A laboratory flask needs a reusable screw closure that is leak-tight when inverted, vents when turned back 90°, and comes off within 3 turns. Closing may take 3.5 N m at most from a wet or gloved hand.

All depths are from the glass rim. The neck has a right-hand GL 45 thread, 45 × 4 mm, from 6.5 to 20 mm. The mouth's bore varies from 29.5 to 30.5 mm, with a 1.5 mm rounding at the top, and the rim is flat between 33 and 37 mm diameter. A pour ring round the mouth is 41.5 mm across and stands 0.15 mm above the rim. A 48.5 mm bead on the neck begins 23 mm down. Steam at 121 °C, bleach and ethanol all reach the closure. Cost and cleaning both call for as few pieces as possible; 50,000 are made a year.

To keep the closure to one piece, the sealing lip is moulded into the cap, in polypropylene for the steam and chemicals. The lip is a 30° cone from 31.6 to 29.6 mm that wedges into the mouth's rounding, so any bore from 29.5 to 30.5 mm finds a seat. A quarter turn back lifts it 1 mm and opens about 0.37 mm a side cold, or 0.16 mm at 121 °C.

The ceiling sits 2 mm above the rim, clear of the pour ring. A stop rib lands on the flat rim after 1 mm of further travel, before the skirt can reach the bead. Thread overlap is 10 mm, or 2.5 turns.

Walls are about 2.5 mm behind the thread and 2.1 mm in the dished crown, which keeps cooling fairly even; only the band round the skirt's mouth is thicker. The 42 grip ribs run along the mould's pull, with 0.7° of draft, and the gate mark sits in a dimple on top. The skirt's mouth widens to 48 mm and more, to guide the cap on.

CAD program (build123d, mm):

```python
"""Cap; z = 0 is its ceiling, 2 mm above the glass rim, and the skirt points down."""

from math import radians, tan
from build123d import *

THREAD_D = 45
CAP_D, CAP_H, BAND_H, SKIRT_D, DRAFT = 54, 26, 6.5, 50, 0.7
RIBS, RIB_R, RIB_HIGH, RIB_DROP = 42, 1.3, 0.8, 0.7
RECESS_D, RECESS_DEPTH, DISH_D, DISH_DEPTH, GATE_D, GATE_DEPTH = 42, 0.3, 30, 1.1, 4, 0.4
CAP_DEPTH, HEADROOM, CAP_THREAD_END = 23.6, 2, 18.5  # GL45: the ceiling above the skirt's edge, the rim and the thread's end
LEAD_IN_D, CROWN_WALL = 48, 2.1  # skirt's mouth, and wall under the dish
SEAL_D, SEAL_NOSE_D, SEAL_H, SEAL_LAND, SEAL_ANGLE = 31.6, 29.6, 3.8, 0.4, 30
STOP_D, STOP_W, RESERVE = 35.4, 1.2, 1  # a rib that lands on the rim once the lip's reserve of travel is used up
CAP_TOP = CAP_H - CAP_DEPTH
LEAN = tan(radians(DRAFT))
BAND_Z, DISH_Z = BAND_H - CAP_DEPTH, CAP_TOP - DISH_DEPTH
SEAL_CONE_H = (SEAL_D - SEAL_NOSE_D) / 2 / tan(radians(SEAL_ANGLE))
CAP_OUTSIDE = [
    (0, DISH_Z - GATE_DEPTH, 0),  # dimple for the gate
    (GATE_D / 2 - GATE_DEPTH, DISH_Z - GATE_DEPTH, 0),
    (GATE_D / 2, DISH_Z, 0),
    (DISH_D / 2 - 1.5, DISH_Z, 4),  # dish, in a shallow recess
    (DISH_D / 2, CAP_TOP - RECESS_DEPTH, 0),
    (RECESS_D / 2 - 1, CAP_TOP - RECESS_DEPTH, 2),
    (RECESS_D / 2, CAP_TOP, 0),
    (SKIRT_D / 2, CAP_TOP, 0.8),  # skirt and band
    (SKIRT_D / 2 + (CAP_TOP - BAND_Z) * LEAN, BAND_Z, 0.5),
    (CAP_D / 2 - BAND_H * LEAN, BAND_Z, 0.8),
    (CAP_D / 2, -CAP_DEPTH, 0),
]
CAP_INSIDE = [
    (LEAD_IN_D / 2 + 0.6, -CAP_DEPTH, 0),  # lead-in
    (LEAD_IN_D / 2, -CAP_DEPTH + 0.6, 0),
    (LEAD_IN_D / 2 - 0.1, -CAP_THREAD_END - 2, 1),
    (THREAD_D / 2, -CAP_THREAD_END, 0),  # thread
    (THREAD_D / 2, 0, 0.8),
    ((STOP_D + STOP_W) / 2 + 0.1, 0, 0.5),  # stop
    ((STOP_D + STOP_W) / 2, RESERVE - HEADROOM, 0.3),
    ((STOP_D - STOP_W) / 2, RESERVE - HEADROOM, 0.3),
    ((STOP_D - STOP_W) / 2 - 0.1, 0, 0.45),
    (SEAL_D / 2 + 0.05, 0, 0.45),  # sealing lip
    (SEAL_D / 2, SEAL_CONE_H - SEAL_H, 0.5),
    (SEAL_NOSE_D / 2, -SEAL_H, 0),
    (SEAL_NOSE_D / 2 - SEAL_LAND, -SEAL_H, 0),
    (SEAL_NOSE_D / 2 - SEAL_LAND - 0.05, DISH_Z - CROWN_WALL, 0.8),
    (0, DISH_Z - CROWN_WALL, 0),
]


def section(rows):
    """The closed profile, with its corners rounded."""
    with BuildSketch() as sketch:
        with BuildLine():
            FilletPolyline([row[:2] for row in rows], radius=[row[2] for row in rows], close=True)
        make_face()
    return sketch.face()


with BuildPart() as rib:
    Cylinder(RIB_R, CAP_TOP - BAND_Z, align=(Align.CENTER, Align.CENTER, Align.MAX))
    fillet(rib.edges().sort_by(Axis.Z)[-1], RIB_HIGH)
with BuildPart() as cap:
    with BuildSketch(Plane.XZ):
        add(section(CAP_OUTSIDE + CAP_INSIDE))
    revolve(axis=Axis.Z)
    # Grip ribs, partly sunk in the skirt and leaning with its draft
    with PolarLocations(SKIRT_D / 2 + RIB_HIGH - RIB_R, RIBS):
        add(Location((0, 0, CAP_TOP - RIB_DROP), (0, -DRAFT, 0)) * rib.part)

result = cap.part
```
